A motor's five leads end behind its rotor and must connect to a circuit board that comes off without soldering. Origin: the rotor's axis, on the board's inner face.

- Board receptacles, 0.4 mm proud: for 1.5 mm pins at (12, 19), (0, 19) and (-12, 19); for 0.8 mm pins at (-9.73, 23.3) and (-12.27, 23.3). The pins have flat heads and are 8 mm long.
- Board holes for two 2.2 x 6.5 tapping screws: (6, 18.6) and (-6, 18.6).
- A plate fills heights 1.5 to 2.8, and up to 3.6 beyond 32.7 mm radius; its window follows your shape. Its 5.4 mm bosses at (19.6, 19.6) and (-19.6, 19.6) rise to 4.9, and one round the axis, of 8.5 mm radius, to 5.
- The rotor turns at 5.7.
- The leads (three of 1.2 mm, and a thin pair) arrive at height 4.3, from 85 degrees off x, 2.4 mm apart. They leave an 11 mm wide guide: rear end at height 4, inner face at 34.2 mm radius, on a wall at 38.
- Phases carry 23 A peak.
- 5,000 a year.

Only 2.9 mm lies between plate and rotor, so the plug is a flat tray, 2.2 mm thick, with its top at height 5.1. That leaves 0.6 mm to the rotor and 0.1 mm to the plate. Its recess is 1.4 mm deep: the 1.2 mm leads lie in it, are soldered to the pins' heads and then potted flush, which also stiffens the tray.

Towers on the back pass the plate. Those for the pins stop 0.7 mm short of the board, clear of the receptacles. The two screw towers reach the board, so the screws pull against a firm stop and not against the contacts. The pins are pressed into holes 0.04 mm under their size.

A fork 11.3 mm wide inside straddles the guide and lines up the leads with four notches in the tray's edge. The part is moulded in flame-retardant PA6 with 30% glass, as it holds live contacts, with 1 degree of draft on its outside from the open face. The recess and the notches have 1 degree too, as straight walls would drag on the mould's core: they narrow by 0.02 mm a side toward the floor.

The model, in CadQuery:

```python
"""Motor plug. A stiff tray that carries the leads across behind the rotor to five pins. Its fork straddles the lead guide, its towers pass
the rear plate, and two screws draw it against the board; z = 0 faces the rotor."""

import math

import cadquery as cq

LENGTH = 40
DRUM_H, FLANGE_PROUD = 26, 4
MOUNT_N = 9
MOUNT_ANGLE = 10
PORT_ANGLE = 25  # this part's x axis, measured from the motor's own
SLIP = 0.04
PLATE_RIM = 1.3
PLATE_T = 1.3
LID_SUNK = 0.4
BOARD_T = 1.6
PHASE_PADS = [(12, 19), (0, 19), (-12, 19)]
NTC_AT = (-11, 23.3)
NTC_PITCH = 2.54
LEAD_R = 37
LEAD_ANGLE = MOUNT_ANGLE + 2.5 * 360 / MOUNT_N  # midway between two ribs of the motor's housing
GUIDE_W = 11
GUIDE_SLOT = 1.5
GUIDE_PITCH = 2.4
GUIDE_DRAFT = 1
PLUG_T, PLUG_FLOOR, PLUG_WALL, PLUG_R, PLUG_FILLET, PLUG_GAP = 2.2, 0.8, 1, 1.5, 0.3, 0.1
PLUG_HALF, PLUG_FROM, PLUG_SIDES, PLUG_NECK = 16, 14.3, (22.6, 26.6), 31.6
FORK_W, FORK_T, FORK_PLAY = 1.5, 1.3, 0.3
PHASE_PIN_D = 1.5
NTC_PIN_D = 0.8
PHASE_TOWER_D = 3.6
NTC_TOWER_D = 2.6
SCREW_TOWER_D = 4.6
TOWER_SHORT = 0.7
PLUG_SCREWS = [(6, 18.6), (-6, 18.6)]
PLUG_PILOT_D = 1.75
Z_FACE = LENGTH - FLANGE_PROUD
Z_SEAM = Z_FACE - DRUM_H
Z_BOARD = 6
LID_H = Z_SEAM - PLATE_RIM + LID_SUNK
Z_PLUG = LID_H + PLATE_T + PLUG_GAP + PLUG_T
NTC_PADS = [(NTC_AT[0] + side * NTC_PITCH / 2, NTC_AT[1]) for side in (1, -1)]
LANES = [(k - len(PHASE_PADS) / 2) * GUIDE_PITCH for k in range(len(PHASE_PADS) + 1)]  # across the guide; the thin pair shares the last
PLUG_DEPTH, PLUG_TO_BOARD = PLUG_T - PLUG_FLOOR, Z_PLUG - Z_BOARD - BOARD_T


def toward_guide(out, across):
    """A place on the way to the lead guide, seen from the board."""
    a = math.radians(LEAD_ANGLE - PORT_ANGLE)
    return out * math.cos(a) - across * math.sin(a), out * math.sin(a) + across * math.cos(a)


GUIDE_PLANE = cq.Plane(origin=(0, 0, 0), xDir=(*toward_guide(1, 0), 0), normal=(0, 0, 1))  # x runs out to the guide, y across it


def plug_outline(inset=0):
    neck = (GUIDE_W + FORK_PLAY) / 2 + FORK_W + PLUG_R
    points = [(-PLUG_HALF, PLUG_FROM), (PLUG_HALF, PLUG_FROM), (PLUG_HALF, PLUG_SIDES[0]), toward_guide(PLUG_NECK, -neck), toward_guide(PLUG_NECK, neck),
              (-PLUG_HALF, PLUG_SIDES[1])]
    outline = cq.Wire.makePolygon([cq.Vector(x, y, 0) for x, y in points], close=True)
    outline = outline.fillet2D(PLUG_R, outline.Vertices())
    return outline.offset2D(-inset)[0] if inset else outline


def plug_recess():
    """Where the leads lie and are soldered to the pins' heads."""
    towers = cq.Workplane("XY").pushPoints(PLUG_SCREWS).circle(SCREW_TOWER_D / 2).extrude(-PLUG_DEPTH, taper=-GUIDE_DRAFT)
    return (
        cq.Workplane("XY")
        .add(plug_outline(PLUG_WALL))
        .toPending()
        .extrude(-PLUG_DEPTH, taper=GUIDE_DRAFT)
        .cut(towers)
        .faces("<Z")
        .edges()
        .fillet(PLUG_FILLET)
    )


def plug_notches():
    return (
        cq.Workplane(GUIDE_PLANE)
        .pushPoints([(PLUG_NECK, lane) for lane in LANES])
        .rect(3 * PLUG_WALL, GUIDE_SLOT)
        .extrude(-PLUG_DEPTH, taper=GUIDE_DRAFT)
    )


fork_l = LEAD_R - PLUG_NECK + PLUG_WALL
fork_sketch = (
    cq.Sketch()
    .push([(LEAD_R - fork_l / 2, side * (GUIDE_W + FORK_PLAY + FORK_W) / 2) for side in (-1, 1)])
    .rect(fork_l, FORK_W)
    .reset()
    .vertices()
    .fillet(FORK_W / 3)
)
fork = cq.Workplane(GUIDE_PLANE).placeSketch(fork_sketch).extrude(-FORK_T, taper=GUIDE_DRAFT)

pin_towers = (
    cq.Workplane("XY", origin=(0, 0, -PLUG_T))
    .pushPoints(PHASE_PADS)
    .circle(PHASE_TOWER_D / 2)
    .pushPoints([NTC_AT])
    .slot2D(NTC_PITCH + NTC_TOWER_D, NTC_TOWER_D)
    .extrude(PLUG_T - PLUG_TO_BOARD + TOWER_SHORT, taper=GUIDE_DRAFT)
)
screw_towers = (
    cq.Workplane("XY", origin=(0, 0, -PLUG_T))
    .pushPoints(PLUG_SCREWS)
    .circle(SCREW_TOWER_D / 2)
    .extrude(PLUG_T - PLUG_TO_BOARD, taper=GUIDE_DRAFT)
)

# the feet of the towers, clear of the plug's own rim
tower_feet = cq.selectors.BoxSelector(
    (-PLUG_HALF + PLUG_WALL, PLUG_FROM + PLUG_WALL, -PLUG_T - 0.1),
    (PLUG_HALF - PLUG_WALL, PLUG_SIDES[1], -PLUG_T + 0.1),
    boundingbox=True,
)

plug = (
    cq.Workplane("XY")
    .add(plug_outline())
    .toPending()
    .extrude(-PLUG_T, taper=GUIDE_DRAFT)
    .union(fork)
    .union(pin_towers)
    .union(screw_towers)
    .edges(tower_feet)
    .fillet(PLUG_FILLET)
    .cut(plug_recess())
    .cut(plug_notches())
)
for pads, d in ((PHASE_PADS, PHASE_PIN_D - SLIP), (NTC_PADS, NTC_PIN_D - SLIP), (PLUG_SCREWS, PLUG_PILOT_D)):
    plug = plug.copyWorkplane(cq.Workplane("XY")).pushPoints(pads).hole(d)

result = plug
```
